When a battery module settles on our carrier's lift frame, it must connect, latch and be sensed. We need the piece of the frame that holds those devices. Datum: the frame's middle, x across, y along, z = 0 at the plane where the module rests.

Two steel box rails run along it, inner faces at x = ±150, from z = -34 to -5. The devices take M4 screws from below:

- connector, 12 high, with an equal half on the module above it: x = 80, y = ±36
- two latches, 20 high: x = -10 and -30, y = ±42
- two seat switches, 22 high, reaching out to y = ±70: x = -91 and -109, y = ±60

A 40 mm stainless steel cable tube hangs down at x = 80, y = 0, and slides through a wiper in the lid of the electronics bay. At the lower stop, hatches come up to z = -34.

The devices weigh half a kilo, and the connector's pins push lightly. Coolant drips here. 50 a year.

The connector fixes the height. Its two halves are 12 each, so the mounting face lies at z = -24. That also leaves 2 mm over the seat switches and 4 over the latches.

A flat plate between the rails does the job. It is 300 x 180 x 4, laser-cut from S235, so it welds straight to the steel rails along both edges. At 180 wide it extends 20 beyond the outermost devices. Its underside lies at -28, and the M4 button heads reach to about -30, so nearly 4 mm remains to the hatches at the lower stop.

Ten 4.5 mm holes pass the screws. A 40.3 hole takes the cable tube, which is welded in, so the cables come up right under the connector. The tube ends flush with the plate, so coolant would creep under a connector that is screwed on dry, and down the tube to the electronics. So the tube is welded all round from below, with 309L filler, and the connector is bedded on a bead of sealant round the hole. Its screws press the bead flat, so the connector keeps its height. Powder coat goes on after welding, with the whole frame; the tube is masked, because it runs in the wiper, and so are the rails' milled undersides, where the lift's columns and guide posts bolt on.

CAD program (build123d, mm):

```python
"""Dock plate. Here z counts from the floor, with the lift down: the brief's z = 0 lies at 275. x and y are the brief's."""

from functools import cache
from build123d import *

LIFT_X = 180
LIFT_RAIL = (60, 30)
DOCK_PLATE_Z, DOCK_PLATE_T, DOCK_X = 247, 4, 80
CONDUIT = (40, 2)
LATCH_X = -20
SEAT_SWITCH_AT = (-100, 60)
DOCK_Z = DOCK_PLATE_Z + DOCK_PLATE_T
CLEAR = {3: 3.4, 4: 4.5, 5: 5.5, 6: 6.6, 8: 9, 10: 11}  # clearance holes
DOWN = (0, 0, -1)
HERE = Location()
HALF_TURN = Rot(0, 0, 180)
ENDS = [HALF_TURN, HERE]


def facing(way, points):
    """Places at the points, with their z along way."""
    return [Plane(point, z_dir=way).location for point in points]


def each(frames, places):
    """The places, repeated in every frame."""
    return [frame * place for frame in frames for place in places]


def raised(frames, z):
    return each(frames, [Pos(0, 0, z)])


def grid(xs, ys, zs):
    return [(x, y, z) for x in xs for y in ys for z in zs]


def pm(*values):
    """Each value to both sides."""
    return [sign * value for value in values for sign in (-1, 1)]


LATCHES = [Pos(LATCH_X, 0, 0) * end for end in ENDS]
SEAT_SWITCHES = [Pos(SEAT_SWITCH_AT[0], y, DOCK_Z) for y in pm(SEAT_SWITCH_AT[1])]
DOCK = Pos(DOCK_X, 0, 0)
DOCK_SCREWS = facing(DOWN, grid([DOCK_X], pm(36), [DOCK_PLATE_Z]))
LATCH_SCREWS = each(LATCHES, facing(DOWN, grid(pm(10), [42], [DOCK_PLATE_Z])))
SEAT_SWITCH_SCREWS = each(SEAT_SWITCHES, facing(DOWN, grid(pm(9), [0], [-DOCK_PLATE_T])))


def oblong(plane, us, vs, corner=0):
    """A rectangle between two pairs of coordinates."""
    with BuildSketch(plane) as sketch:
        with Locations((sum(us) / 2, sum(vs) / 2)):
            Rectangle(us[1] - us[0], vs[1] - vs[0])
        if corner:
            fillet(sketch.vertices(), corner)
    return sketch.sketch


def block(xs, ys, zs, mode=Mode.ADD, corner=0):
    extrude(oblong(Plane.XY.offset(zs[0]), xs, ys, corner), zs[1] - zs[0], mode=mode)


def drill(d, places, depth=20):
    """Holes along the places' z, to depth on both sides of them."""
    with Locations(*places):
        Hole(d / 2, depth)


@cache
def make_dock_plate():
    with BuildPart() as part:
        block(pm(LIFT_X - LIFT_RAIL[0] / 2), pm(90), (DOCK_PLATE_Z, DOCK_Z))
        drill(CONDUIT[0] + 0.3, raised([DOCK], DOCK_Z))  # the tube is welded in all round from below, and the connector bedded on sealant round the hole
        drill(CLEAR[4], DOCK_SCREWS + LATCH_SCREWS + SEAT_SWITCH_SCREWS)
    return part.part


result = make_dock_plate()
```
